- Passes a finger's press to a small switch inside a toy drone.
- Datum: the switch's axis, with heights from the ground the drone stands on.
- Switch: plunger 1.5 mm across, top at 21.9 mm, travel 0.25 mm, force 2 N.
- Cover above: round hole of 5.1 mm. Its inner seat is at 23.9 mm, in a recess 6.7 mm across; the outside surface is at about 25.5 mm.
- The button must not fall out through the hole, nor hold the switch down when parts vary.
- It goes in from inside the cover, before the switch.
- 200,000 a year, for indoor and garden use.

A loose button trapped between cover and switch needs no fastening, so this is one small ABS moulding.

The 4.7 mm head leaves 0.2 mm all round in the hole. It ends at 25.8 mm, about 0.3 mm proud, so a finger can find it and still press the full 0.25 mm. The top edge is rounded by 0.3 mm.

A 6.3 mm flange, 0.9 mm thick, is wider than the hole and keeps the button in. Its top lies at 23.7 mm, 0.2 mm under the seat, so small errors in height do not preload the switch. From the flange a stem, 1.5 mm at its tip, reaches down to the plunger.

The mould parts at the top of the flange, the widest section, so head and stem draw in opposite directions without slides.

The model, in build123d:

```python
"""Round button."""

from functools import cache
from build123d import *

WALL = 0.9
KEY_D = 4.7
KEY_TOP = 25.8
KEY_SEAT_Z = 23.9
KEY_FLANGE = 0.8
STEM_D = 1.5
KEY_LIFT = 0.2  # a button rests on its switch, so far under its seat that no tolerance holds the switch down
FLANGE_Z = KEY_SEAT_Z - KEY_LIFT
BOARD_T = 0.8
BOARD_Z = 19.2
BOARD_TOP = BOARD_Z + BOARD_T
SWITCH, PLUNGER_H = (4.2, 2.8, 1.4), 0.5
SWITCH_TOP = BOARD_TOP + SWITCH[2] + PLUNGER_H
UP = (Align.CENTER, Align.CENTER, Align.MIN)
DOWN = (Align.CENTER, Align.CENTER, Align.MAX)


def key_stem(y):
    """Reaches down to the switch"""
    with BuildPart() as stem:
        with Locations((0, y, SWITCH_TOP)):
            Cone(STEM_D / 2, STEM_D / 2 + 0.1, FLANGE_Z - SWITCH_TOP, align=UP)
    return stem.part


@cache
def make_round_button():
    with BuildPart() as key:
        with Locations((0, 0, FLANGE_Z)):
            Cylinder(KEY_D / 2, KEY_TOP - FLANGE_Z, align=UP)
            Cylinder(KEY_D / 2 + KEY_FLANGE, WALL, align=DOWN)
        fillet(key.edges().group_by(Axis.Z)[-1], 0.3)
        add(key_stem(0))
    return key.part


result = make_round_button()
```
